Design the fixed top of a round robot cleaner. Datum: body centre on the floor, +y ahead, mm. Envelope: radius 150, z 17–75. Chassis posts meet it at (±133,−28), (±78,−110), z 54.5, and, through a 1.6 thick main board, at (±21,101), z 56.1. A disc of radius 134.5 about y 2.5 lies on it, underside z 72.4. Its fixed front has six screw bosses, seat z 65.5, at (±42,111), (±60.4,81.8), (±85.6,81.8); its rear is a lid on two 14-wide hooks, which pass down through the deck from y 71.3 to 90.2, with 3.6 stubs at x ±73, y 88.4, z 68.8, with a 10×2 magnet at (0,−104). A bin lifts out through x ±79.3, y −73.7 to 16.8. An intake duct 124 wide, top z 58.5, stands behind it from y −74 back. A 36×18 key pad rocks at y 102, z 71.2; its board, top z 64.6, hangs below it on 2.2 screws at (14.3,115) and (−14.3,89). The bumper slides back 4 on 13-wide tongues at x ±42 and on its ends at (±133,18), all with their underside at z 70, and leaves radius 132 ahead. Flank inserts 48 and 20 wide reach z 41 at −29.3° and 209.3°. Carrying load 22 N; 60,000 a year.

So many neighbours hang on this part that one ABS injection moulding is the only sensible form at 60,000 a year.

Outer walls and deck are 3 mm, the walls of the bin well 1.8. Ribs 1.4 thick at their root under the deck stiffen it around the bin opening. Six posts hang from the deck to meet the chassis, cored 2.05 for 2.6 thread-forming screws, so no screw shows on top. The four rear posts stand under the ring of deck that the disc leaves bare, so their cores run on past the thread to the deck's underside at z 69. Stopped at z 64, they would leave 5 mm of solid post, 5.9 across, and a sink mark in view over each. With the core, the post's root is a wall of 2, and the largest ball that fits where it meets the deck is 3.3 across, against 3 in the deck alone. These core pins are slender, 14.5 long and 2 across, so each is a separate hardened pin that can be changed.

The deck lies at z 72, inside a rim that rises to 75 round the rear of the disc; the bumper continues it in front. Cradles for the lid's stubs and the key pad are open upward: both drop in, and the front panel then traps them. The bumper's tongues lie in shallow channels under the same panel.

The flank notches are open at the foot, so lowering the shell closes it over inserts already standing on the chassis. Behind the bumper the front is cut away along edges that lean 4°, where the mould's halves shut on each other. A notch 29 wide and 4.5 deep at the rear lets a finger under the lid.

CAD program (CadQuery, mm):

```python
"""Shell."""

import math
import cadquery as cq


def sin(angle):
    return math.sin(math.radians(angle))


def cos(angle):
    return math.cos(math.radians(angle))


def tan(angle):
    return math.tan(math.radians(angle))


def polar(radius, angle, centre=(0, 0)):
    return centre[0] + radius * cos(angle), centre[1] + radius * sin(angle)


def paired(*spots):
    """Each spot on the right, then its twin on the left."""
    return [(side * x, y) for x, y in spots for side in SIDES]


SIDES = (1, -1)
ORIGIN = (0, 0)
WALL, THIN, RIB = 2, 1.6, 1.5
DRAFT, FINE_DRAFT = 1, 0.6
SHUT_OFF = 4
BOSS = 5.6
PILOT = 2.05
CLEAR = 2.9
SMALL_BOSS = 4.8
SMALL_PILOT = 1.7
PILOT_DEPTH = 9.5
RUN = 0.2
BODY_R, HEIGHT = 150, 75
UNDERSIDE = 10
FLOOR = UNDERSIDE + WALL
DECK, SHELL_FOOT = 72, 17
SHELL_WALL = 3
CEILING = DECK - SHELL_WALL
RIM_ROUND, RIM_INNER, RIM_FOOT = 3.5, 143.3, 141.3
NOSE_R, SKIRT, CHEEK_END = 131.5, 62, 22  # the shell's wall behind the bumper
SHOULDER = [(154, -29.5), (142, -5), (126, 4)]  # the rear wall turns in at each gap
SHOULDER_ROUND = 25
NOTCH_W, NOTCH_R, NOTCH_DEEP, NOTCH_SIDE, NOTCH_BACK = 29, 140, 4.5, 8, 25  # the last two are the slopes of its walls
PORT_ANGLE, PORT_W, PORT_TOP, PORT_FLARE = -29.3, 48, 41, 1.7
JACK_ANGLE, JACK_W = 180 - PORT_ANGLE, 20
FLANK_INSERTS = [(PORT_W, PORT_ANGLE), (JACK_W, JACK_ANGLE)]  # width, angle
CASE_POSTS = paired((133, -28), (78, -110))
SHARED_POSTS = paired((21, 101))  # their screws pass through the main board too
POST_TOP, WELL_FOOT = 54.5, 48
DECK_RIBS = [((-1, 62), (116, 62)), ((12, 19), (12, 62)), ((40, -75), (40, -143)), ((62, -103), (62, -135)), ((22, -103), (106, -103)),
             ((81, -62), (134, -62)), ((100, -62), (100, -109)), ((81, -45), (141, -45)), ((54, 62), (54, 120))]  # right half
HINGE_Y, HINGE_Z, HINGE_X, HOOK_R, HOOK_W, HOOK_T, STUB_D, STUB_L = 88.4, 68.8, 73, 13.1, 14, 4, 3.6, 3.5
MAGNET_AT, MAGNET_D, MAGNET_H, MAGNET_GAP_Z = (0, -104), 10, 2, 69.6
PAD_Y = 102
PAD_W = 18
KEY_PITCH = 19
PAD_PIVOT = 71.2
PAD_STUB = 2
KEY_BOARD_TOP = 64.6
KEY_SCREWS = [(14.3, 13), (-14.3, -13)]
TONGUE_PINS = paired((42, 111))
PANEL_BOSSES, PANEL_SEAT = TONGUE_PINS + paired((HINGE_X + 12.6, 81.8), (HINGE_X - 12.6, 81.8)), 65.5  # a screw on each side of each lid hook
BUMPER_TRAVEL = 4
TONGUE_W = 13
BUMPER_REST, BUMPER_REST_L = (133, 18), 9  # the ends of the bumper slide on two ribs of the shell
BIN_HALF, BIN_FOOT, BIN_TOP, BIN_REAR, BIN_FRONT, BIN_LEAN = 79.3, FLOOR, 66, -68, 16.8, 6
DUCT_HALF = 62
DUCT_TOP = 58.5
BOARD_T = 1.6
BOARD_TOP = POST_TOP + BOARD_T


def outline(points, radius=0):
    """A polygon; a third number in a point, or else radius, rounds that corner."""
    wire = cq.Wire.makePolygon([cq.Vector(p[0], p[1], 0) for p in points], close=True)
    for p in points:
        if r := p[2] if len(p) > 2 else radius:
            corner = min(wire.Vertices(), key=lambda v: math.dist((v.X, v.Y), p[:2]))
            wire = wire.fillet2D(r, [corner])
    return wire


def rect(x0, x1, y0, y1, radius=0):
    return outline([(x0, y0), (x1, y0), (x1, y1), (x0, y1)], radius)


def oblong(centre, length, width, angle=0):
    place = cq.Location(cq.Vector(*centre, 0), cq.Vector(0, 0, 1), angle)
    return rect(-length / 2, length / 2, -width / 2, width / 2).moved(place)


def hull(a, da, b, db):
    """Two circles and the tangents between them."""
    way = math.degrees(math.atan2(b[1] - a[1], b[0] - a[0]))
    turn = math.degrees(math.acos((da - db) / 2 / math.dist(a, b)))
    return (
        cq.Workplane()
        .moveTo(*polar(da / 2, way + turn, a))
        .threePointArc(polar(da / 2, way + 180, a), polar(da / 2, way - turn, a))
        .lineTo(*polar(db / 2, way - turn, b))
        .threePointArc(polar(db / 2, way, b), polar(db / 2, way + turn, b))
        .close()
        .val()
    )


def grown(wire, by, kind="intersection"):
    return wire.offset2D(by, kind)[0]


def prism(wire, z0, z1, angle=DRAFT, on=cq.Plane.XY()):
    """The outline set at z0 and drawn to z1. It narrows by the draft angle on the way."""
    foot = wire.moved(cq.Location(cq.Vector(0, 0, z0)))
    return cq.Solid.extrudeLinear(foot, [], cq.Vector(0, 0, z1 - z0), angle).moved(cq.Location(on))


def across(wire, x0, x1):
    """A side view (y, z) drawn along x."""
    return prism(wire, x0, x1, 0, cq.Plane.YZ())


def turned(points, at=ORIGIN):
    """A half section (radius, z) revolved about an upright axis."""
    section = outline(points).moved(cq.Location(cq.Plane.XZ()))
    body = cq.Solid.revolve(section, [], 360, cq.Vector(0, 0, 0), cq.Vector(0, 0, 1))
    return body.moved(cq.Location(cq.Vector(*at, 0)))


def peg(at, d, z0, z1, angle=FINE_DRAFT):
    """A round boss or hole, d across at z0 and drafted toward z1."""
    height, foot, way = abs(z1 - z0), cq.Vector(*at, z0), cq.Vector(0, 0, math.copysign(1, z1 - z0))
    if angle:
        return cq.Solid.makeCone(d / 2, d / 2 - height * tan(angle), height, foot, way)
    return cq.Solid.makeCylinder(d / 2, height, foot, way)


def stud(at, d, root, tip):
    """A boss that is d across at its tip and thickens toward its root."""
    return peg(at, d, tip, root, -FINE_DRAFT)


def pilot(at, mouth, end, d=PILOT, beyond=0):
    """A cored hole for a thread-forming screw, with a lead-in. The core can run on beyond the thread, to keep a post's root thin."""
    way, depth = math.copysign(1, end - mouth), min(abs(end - mouth), PILOT_DEPTH)
    taper, end = depth / 2 * tan(FINE_DRAFT), mouth + way * (depth + beyond)
    return turned([(0, mouth), (d / 2 + 0.35, mouth), (d / 2 + taper, mouth + 0.4 * way), (d / 2 - taper - beyond * tan(FINE_DRAFT), end), (0, end)], at)


def rib(a, b, root, top):
    middle, heading = [(p + q) / 2 for p, q in zip(a, b)], math.degrees(math.atan2(b[1] - a[1], b[0] - a[0]))
    return prism(oblong(middle, math.dist(a, b), RIB, heading), root, top, 0.5)


def cut(body, *solids):
    return body.newObject([body.val().cut(*solids).clean()])


def twins(*solids):
    """Features on the right side, and their mirror images on the left."""
    return [*solids, *(solid.mirror("YZ") for solid in solids)]


def radial(angle):
    """A plane that faces outward at this angle: its x runs along the rim, its y up, its z is the radius."""
    return cq.Plane(origin=(0, 0, 0), xDir=(-sin(angle), cos(angle), 0), normal=(cos(angle), sin(angle), 0))


def side_r(z):
    """Radius of the body's drafted wall at this height."""
    return BODY_R - (z - UNDERSIDE) * tan(DRAFT)


def rimmed(foot):
    """The body's outside: wall, rounded rim, inner bevel and deck."""
    return turned([(0, foot), (side_r(foot), foot), (side_r(HEIGHT), HEIGHT, RIM_ROUND), (RIM_INNER, HEIGHT, 0.6), (RIM_FOOT, DECK), (0, DECK)])


def rim_room(foot, wall, ceiling):
    return turned([(0, foot - 1), (side_r(foot - 1) - wall, foot - 1), (side_r(71) - wall, 71), (145.3, 72.7), (144.3, 72.7), (RIM_FOOT + 1, ceiling), (0, ceiling)])


def rear_plan():
    a, b, c = SHOULDER
    return outline([(a[0], -160), a, (*b, SHOULDER_ROUND), c, (-c[0], c[1]), (-b[0], b[1], SHOULDER_ROUND), (-a[0], a[1]), (-a[0], -160)])


def shell_plan(inset, top=HEIGHT + 1):
    rear = prism(grown(rear_plan(), -inset) if inset else rear_plan(), SHELL_FOOT - 2, top)
    nose = peg(ORIGIN, 2 * (NOSE_R - inset), SHELL_FOOT - 2, top, DRAFT)
    nose = nose.rotate(cq.Vector(0, 0, 0), cq.Vector(0, 0, 1), -90)  # its seam lies inside the rear part
    plan = cq.Workplane(obj=rear).union(nose)
    corners = [plan.edges(cq.selectors.NearestToPointSelector((side * NOSE_R, 0, HEIGHT / 2))).val() for side in SIDES]
    return plan.newObject(corners).fillet(SHELL_WALL / 2 + inset)


def shell_cove():
    """The shell's inside, rounded where its front walls meet the deck; under the rim it stays open."""
    return (
        shell_plan(SHELL_WALL, CEILING)
        .faces(">Z")
        .edges()
        .filter(lambda e: e.Center().y > SHOULDER[0][1])
        .fillet(SHELL_WALL / 2)
        .union(cq.Workplane(obj=peg(ORIGIN, 4 * BODY_R, HEIGHT, 0, 0)).cut(peg(ORIGIN, 2 * RIM_FOOT, HEIGHT, 0, DRAFT)))
    )


def shell_skin():
    return cq.Workplane(obj=rimmed(SHELL_FOOT)).intersect(shell_plan(0))


def bin_rear(z):
    return BIN_REAR - (z - BIN_FOOT) * tan(BIN_LEAN)


def well(grow, z0, z1):
    return prism(rect(-BIN_HALF - 0.8 - grow, BIN_HALF + 0.8 + grow, bin_rear(BIN_TOP) - 1.2 - grow, BIN_FRONT + 0.9 + grow, 2 + grow), z0, z1)


def nose_opening():
    """The shell is open behind the bumper."""
    return prism(rect(-140, 140, CHEEK_END, 150), SHELL_FOOT - 1, SKIRT, SHUT_OFF)


def duct_notch():
    """Lets the intake duct through the rear wall of the bin well."""
    return prism(rect(-DUCT_HALF - 3, DUCT_HALF + 3, -80, -70), 40, DUCT_TOP + 1.5, SHUT_OFF)


def port_outline(width, grow=0):
    """A notch in the shell's foot, seen from outside."""
    half, top = width / 2 + grow, PORT_TOP + grow
    return outline([(-half - PORT_FLARE, SHELL_FOOT), (half + PORT_FLARE, SHELL_FOOT), (half - 0.3, top, 3), (0.3 - half, top, 3)])


def flank_notches():
    return [prism(port_outline(width, 0.1), 140, 155, 0, radial(angle)) for width, angle in FLANK_INSERTS]


def notch_outline(depth):
    """The finger notch at this depth under the deck. Its rear wall follows the rim."""
    half = NOTCH_W / 2 - depth * tan(NOTCH_SIDE)
    radius, front = NOTCH_R - depth * tan(NOTCH_BACK), 18 - NOTCH_R
    rear = -math.sqrt(radius**2 - half**2)
    notch = (
        cq.Workplane()
        .moveTo(half, front)
        .lineTo(-half, front)
        .lineTo(-half, rear)
        .threePointArc((0, -radius), (half, rear))
        .close()
        .val()
    )
    return notch.fillet2D(2.5, notch.Vertices())


def cradle(y, z, d, x0, x1):
    """An open bearing in the deck for a moulded stub."""
    return across(hull((y, z), d + RUN, (y, z + 4), d + RUN + 0.2), x0, x1)


def pad_hole():
    return hull((0, PAD_Y - KEY_PITCH / 2), PAD_W + 4, (0, PAD_Y + KEY_PITCH / 2), PAD_W + 4)


def bumper_rest():
    """A rib that thickens toward the shell's foot."""
    top = DECK - WALL - RUN / 2
    spread = 2 * (top - SHELL_FOOT) * tan(0.5)
    return prism(oblong(BUMPER_REST, BUMPER_REST_L + spread, RIB + spread), SHELL_FOOT, top, 0.5)


def make_shell():
    hook_y = (HINGE_Y - HOOK_R - HOOK_T - 0.8, HINGE_Y + STUB_D / 2 + 0.8)
    hook_slot = rect(HINGE_X - HOOK_W / 2 - 0.3, HINGE_X + HOOK_W / 2 + 0.3, *hook_y)
    stub_reach = HOOK_W / 2 + STUB_L + 0.3
    tongue_x, tongue_y = TONGUE_PINS[0]
    channel = rect(tongue_x - TONGUE_W / 2 - 0.5, tongue_x + TONGUE_W / 2 + 0.5, tongue_y - TONGUE_W / 2 - BUMPER_TRAVEL - 1, 140)
    notch = notch_outline(0)
    key_spots = [(x, PAD_Y + y) for x, y in KEY_SCREWS]

    room = cq.Workplane(obj=rim_room(SHELL_FOOT, SHELL_WALL, CEILING)).intersect(shell_plan(SHELL_WALL)).intersect(shell_cove())
    # what hangs under the deck
    room = cut(room, well(1.8, DECK, WELL_FOOT), prism(grown(notch, 1.8, "arc"), DECK, DECK - NOTCH_DEEP - WALL), peg(MAGNET_AT, MAGNET_D + 7.6, DECK, MAGNET_GAP_Z - 4))
    room = cut(room, *twins(prism(grown(hook_slot, THIN), DECK, HINGE_Z - 4), prism(oblong((HINGE_X, HINGE_Y), 2 * stub_reach + 3, STUB_D + 3.4), DECK, HINGE_Z - 4)))
    room = cut(room, *twins(prism(grown(channel, 1.8), DECK, DECK - 2 * WALL - RUN)), prism(oblong((0, PAD_Y), 31, 5.4), DECK, 68.4))
    room = cut(room, *[peg(at, 10.2, DECK, PANEL_SEAT - WALL) for at in PANEL_BOSSES])
    room = cut(room, *[stud(at, BOSS, DECK, POST_TOP) for at in CASE_POSTS], *[stud(at, BOSS, DECK, BOARD_TOP) for at in SHARED_POSTS])
    room = cut(room, *[stud(at, SMALL_BOSS, DECK, KEY_BOARD_TOP) for at in key_spots])
    room = cut(room, *twins(*[rib(*ends, HEIGHT, 63.5) for ends in DECK_RIBS]))

    shell = shell_skin().cut(room)
    shell = cut(shell, nose_opening().cut(well(3, DECK, 40), *[peg(at, 8, 40, DECK, 0) for at in SHARED_POSTS]))
    shell = cut(shell, well(0, DECK, 40), duct_notch())  # bin well
    for rest in twins(bumper_rest()):
        shell = shell.union(rest)
    shell = cut(shell, cq.Solid.makeLoft([
        notch.moved(cq.Location(cq.Vector(0, 0, DECK))),
        notch_outline(NOTCH_DEEP).moved(cq.Location(cq.Vector(0, 0, DECK - NOTCH_DEEP))),
    ], True))  # finger notch
    shell = cut(shell, *flank_notches())
    shell = cut(shell, *twins(prism(hook_slot, DECK, HINGE_Z - 5, FINE_DRAFT), cradle(HINGE_Y, HINGE_Z, STUB_D, HINGE_X - stub_reach, HINGE_X + stub_reach)))
    shell = cut(shell, prism(pad_hole(), DECK, 68, 0), cradle(PAD_Y, PAD_PIVOT, PAD_STUB, -13.8, 13.8), *twins(prism(channel, DECK, DECK - WALL - RUN, 0)))
    shell = cut(shell, *[peg(at, 6.5, DECK, PANEL_SEAT) for at in PANEL_BOSSES], peg(MAGNET_AT, MAGNET_D + 4, DECK, MAGNET_GAP_Z - 0.2))
    shell = cut(shell, *[peg(at, CLEAR, DECK, 60, 0) for at in PANEL_BOSSES], peg(MAGNET_AT, MAGNET_D + 0.15, DECK, MAGNET_GAP_Z - 0.2 - MAGNET_H, 0))
    shell = cut(shell, *[pilot(at, POST_TOP, CEILING, beyond=CEILING - POST_TOP - PILOT_DEPTH) for at in CASE_POSTS])  # cored up to the deck, which is in view over them
    shell = cut(shell, *[pilot(at, BOARD_TOP, CEILING) for at in SHARED_POSTS])
    shell = cut(shell, *[pilot(at, KEY_BOARD_TOP, DECK - 1.2, SMALL_PILOT) for at in key_spots])
    return shell


result = make_shell()
```
